We need a plate that joins the lower ends of a moving mast's two rails and keeps them at their distance. 300 a year.

Datum: x along the truck, y from its centreline.

- Rail ends, which stand on you for good: x = -103 to -2, y = 222 to 267 on both sides.
- With the mast down, you rest on the truck's base, 15 mm below the rails.
- The carriage's cheeks hang 5 mm above you at y = 203 to 218, x = -90.5 to 10. If the chains go slack they land on you, with up to 15 kN in all.
- As the mast rises you pass a guard whose screw heads reach x = -20, and a carriage plate stands at x = 10.
- You also pass an inductive switch at y = -209 with its face at x = -93, looking toward +x. It must see the cheek's edge but not you.

The 15 mm between rails and base sets the thickness, so this is a flat laser-cut plate of S355, welded under the rails.

Each end is a foot that covers the rail's whole section and runs inward to y = 203, so a cheek that settles lands on solid plate. With the mast down, the base lies right below and takes the load in compression. With it up, the foot bends. Counting only the rail's web as its support, that is 7.5 kN x 41.5 mm / 4,090 mm³ = 76 MPa.

Between the feet only a bar is left, from x = -14 to 6. It clears the guard's screw heads by 6 mm and the carriage plate by 4. 

In front of each cheek the foot is cut back to x = -78.5. That puts it 14.5 mm from the switch's face, while the cheek's edge passes at 2.5, so the switch tells them apart. Both ends are alike, so the plate can't be welded in the wrong way across.

The model, in build123d:

```python
"""Mast tie. Its front corners are cut away, so that it passes the lower mast switch unseen."""

from build123d import *

HALF = 330  # half the cabinet's width
SKIN = 2  # covers
WALL_T = 10  # side walls, bulkhead and battery shelf
WALL_Y = HALF - 2 * SKIN - WALL_T  # inner face of a side wall
MAST_X = -52.5
MAST_W = 101
MAST_H = 45
MAST_FRONT = MAST_X - MAST_W / 2
MAST_STEP = MAST_H + 4  # from one roller-carrying face to the next
INNER_Y = WALL_Y - MAST_STEP
CHEEK_Y, CHEEK_T = INNER_Y - MAST_STEP, 15
TIE_T = 15
TIE_X = (-14, 6)
CHEEK_FRONT = MAST_X - 38


def both(points):
    """The points and their mirror images across the centre line."""
    return [*points, *((x, -y, *r) for x, y, *r in reversed(points))]


def outline(corners):
    """A sketch through corners (x, y) or (x, y, radius)."""
    points = [c[:2] for c in corners]
    if sum(a[0] * b[1] - a[1] * b[0] for a, b in zip(points, points[1:] + points[:1])) < 0:
        points.reverse()
    with BuildSketch() as flat:
        Polygon(*points, align=None)
        for x, y, radius in (c for c in corners if len(c) > 2):
            fillet(flat.vertices().sort_by_distance((x, y, 0))[0], radius)
    return flat.sketch


flange, back = INNER_Y - MAST_H, CHEEK_FRONT + 12
half = [(TIE_X[1], INNER_Y), (MAST_FRONT, INNER_Y), (MAST_FRONT, flange), (back, flange, 6), (back, CHEEK_Y - CHEEK_T, 6), (TIE_X[0], CHEEK_Y - CHEEK_T, 14)]
with BuildPart() as tie:
    extrude(outline(both(half)), TIE_T)

result = tie.part
```
